Needed, 3,000 a year: the rigid internal gear of a strain wave robot joint. Depths run rearward from its front joint face.

- It meshes with a flexible gear of 160 teeth, module 0.3, 20°, shift 4.75, from −1 to 7.5 mm. That gear's tips measure 51.18 mm, falling to 51.0 mm at the rear. It is bent out on one axis and in on the other, by 0.24 mm in front and 0.36 mm at the rear.
- The flexible gear must turn back once for 80 turns of the wave.
- Front: a ring with a 54 mm bore centres it; that bore widens for an O-ring over its last 0.75 mm.
- Rear: a cover with a 70 mm bore, 3 mm deep, seats at 7.5 mm, sealed by a 54.5 × 1 mm O-ring.
- On a 62 mm circle: sixteen M3 bolts from 0°, four M3 screws from 11.25°, a 3 mm dowel at 56.25°.
- Torque: 33 N m rated, 125 N m momentary.

Ratio 80 with 160 teeth calls for two more here: 162. At this volume a broach pays, and it cuts all the teeth in one stroke. For that the bore ahead of them is 52.2 mm, wider than the 51.85 mm roots. The blank is turned from tempered 42CrMo4 tube.

The partner's wave is lowest in front, so the internal tips are cut back there, from 50.95 mm at the rear to 51.3 mm. On the short axis the teeth then clear by about 0.29 mm. Inside 51.4 mm the flanks fall away at 50° to the radius, so that tips still enter clear when the flexible gear winds up under load.

The spigot and the 69.995 mm outside have 0.005 mm of play in their bores and are ground true to the teeth. The dowel hole is 3.2 mm, loose enough to leave centring to the spigot. A rear groove 0.75 mm deep squeezes the O-ring by a quarter.

The model, in build123d:

```python
"""Circular spline. The rigid internal gear, with relieved tips. Its spigot centres it in the inner ring.

z points to the rear. The front joint face, from which the brief counts its depths, lies at z = 26.
"""

import math
from build123d import *

EDGE = 0.5
SMALL_EDGE = 0.3
M3_CLEAR = 3.5
PIN_CLEAR = 3.2
PILOT_PLAY = 0.005  # comes off each spigot, which is finished to suit its bore; the gears run true within 0.02
SCREWS = 4
MODULE = 0.3
PRESSURE_ANGLE = 20
SPLINE_TEETH, SPLINE_SHIFT, SPLINE_TIP_D, SPLINE_ROOT_D = 162, 4.65, 50.95, 51.85
TEETH_Z = 25
TEETH_END_Z = 33.5
SPLINE_LEAD_D = 51.3  # the internal tips are cut back toward the front, where the wave is lowest
TIP_RELIEF_D, TIP_RELIEF_ANGLE = 51.4, 50
INNER_BORE = 54
INNER_END_Z = 26
SPLINE_D, SPIGOT_Z, SPIGOT_BORE = 70, 21, 52.2
REAR_HOLES = 16
REAR_CIRCLE_D = 62
REAR_SCREW_ANGLE = 180 / REAR_HOLES
DOWEL_ANGLE = REAR_SCREW_ANGLE + 45
GLAND_W = 1.5
GLAND_DEPTH = 0.75
SPLINE_GLAND_D = 55.3


def half_section(*corners):
    """The section to revolve, from (diameter, z) corners. A third number chamfers its corner; a negative one rounds it."""
    with BuildSketch(Plane.XZ) as section:
        with BuildLine():
            Polyline(*[(d / 2, z) for d, z, *_ in corners], close=True)
        make_face()
        for d, z, size in (corner for corner in corners if len(corner) == 3):
            vertex = section.vertices().sort_by_distance((d / 2, z, 0))[0]
            if size > 0:
                chamfer(vertex, size)
            else:
                fillet(vertex, -size)
    return section.sketch


def polar(r, angle):
    return r * math.cos(math.radians(angle)), r * math.sin(math.radians(angle))


def on_circle(diameter, count, first=0):
    """The (x, y) of evenly spaced holes."""
    return [polar(diameter / 2, first + 360 * k / count) for k in range(count)]


REAR_BOLTS = on_circle(REAR_CIRCLE_D, REAR_HOLES)
REAR_SCREWS = on_circle(REAR_CIRCLE_D, SCREWS, REAR_SCREW_ANGLE)
DOWEL = on_circle(REAR_CIRCLE_D, 1, DOWEL_ANGLE)


def on_face(places, z, way):
    """Hole places on the face at depth z, for holes that run to the rear (way 1) or to the front (-1)."""
    return Locations(*[Plane((x, y, z), z_dir=(0, 0, -way)) for x, y in places])


def holes(places, diameter, z_from, z_to):
    """Cuts plain holes between two depths in the part that is being built."""
    with on_face(places, z_from, math.copysign(1, z_to - z_from)):
        Hole(diameter / 2, abs(z_to - z_from))


def gland(diameter, z_face, way):
    """The section of an O-ring groove in the face at z_face."""
    floor = z_face + way * GLAND_DEPTH
    return half_section((diameter - GLAND_W, z_face), (diameter + GLAND_W, z_face), (diameter + GLAND_W, floor), (diameter - GLAND_W, floor))


def flank(teeth, shift, inner_d, outer_d, steps=2):
    """(radius, degrees from the tooth's middle) along an involute flank, outward. An internal gear's gaps have this shape."""
    pressure = math.radians(PRESSURE_ANGLE)
    base_r = MODULE * teeth * math.cos(pressure) / 2
    at_base = (math.pi / 2 + 2 * shift * math.tan(pressure)) / teeth + math.tan(pressure) - pressure
    radii = [(inner_d + (outer_d - inner_d) * k / steps) / 2 for k in range(steps + 1)]
    return [(r, math.degrees(at_base - math.tan(math.acos(base_r / r)) + math.acos(base_r / r))) for r in radii]


def spline_flank(steps=2):
    """The same along a flank of the circular spline: its tip relief, which starts in the bore, then the involute."""
    involute = flank(SPLINE_TEETH, SPLINE_SHIFT, TIP_RELIEF_D, SPLINE_ROOT_D, steps)
    (knee_r, knee_angle), start_r = involute[0], (SPLINE_TIP_D - MODULE / 3) / 2
    fall = (knee_r - start_r) * math.tan(math.radians(TIP_RELIEF_ANGLE))
    return [(start_r, knee_angle + math.degrees(fall / start_r)), *involute]


def tooth_gap(side, z):
    """The section at depth z of the gap on +x that lies between this flank and its mirror image; the last three points are the involute."""
    left, right = ([polar(r, way * angle) for r, angle in side] for way in (1, -1))
    with BuildSketch(Plane.XY.offset(z)) as gap:
        with BuildLine():
            ThreePointArc(*left[-3:])
            Line(left[-1], right[-1])
            ThreePointArc(*right[-3:][::-1])
            Polyline(*right[:-2][::-1], *left[:-2])
        make_face()
    return gap.sketch


with BuildPart() as gap:
    extrude(tooth_gap(spline_flank(), SPIGOT_Z), TEETH_END_Z - SPIGOT_Z, dir=(0, 0, 1))
with BuildPart() as spline:
    revolve(half_section(
        (SPIGOT_BORE, SPIGOT_Z), (INNER_BORE - PILOT_PLAY, SPIGOT_Z, SMALL_EDGE), (INNER_BORE - PILOT_PLAY, INNER_END_Z),
        (SPLINE_D - PILOT_PLAY, INNER_END_Z, SMALL_EDGE), (SPLINE_D - PILOT_PLAY, TEETH_END_Z, EDGE),
        (SPLINE_TIP_D, TEETH_END_Z), (SPLINE_LEAD_D, TEETH_Z), (SPIGOT_BORE, TEETH_Z - EDGE)), Axis.Z)
    with PolarLocations(0, SPLINE_TEETH, 180 / SPLINE_TEETH):
        add(gap.part, mode=Mode.SUBTRACT)
    revolve(gland(SPLINE_GLAND_D, TEETH_END_Z, -1), Axis.Z, mode=Mode.SUBTRACT)
    holes(REAR_BOLTS + REAR_SCREWS, M3_CLEAR, INNER_END_Z, TEETH_END_Z)
    holes(DOWEL, PIN_CLEAR, INNER_END_Z, TEETH_END_Z)

result = spline.part
```
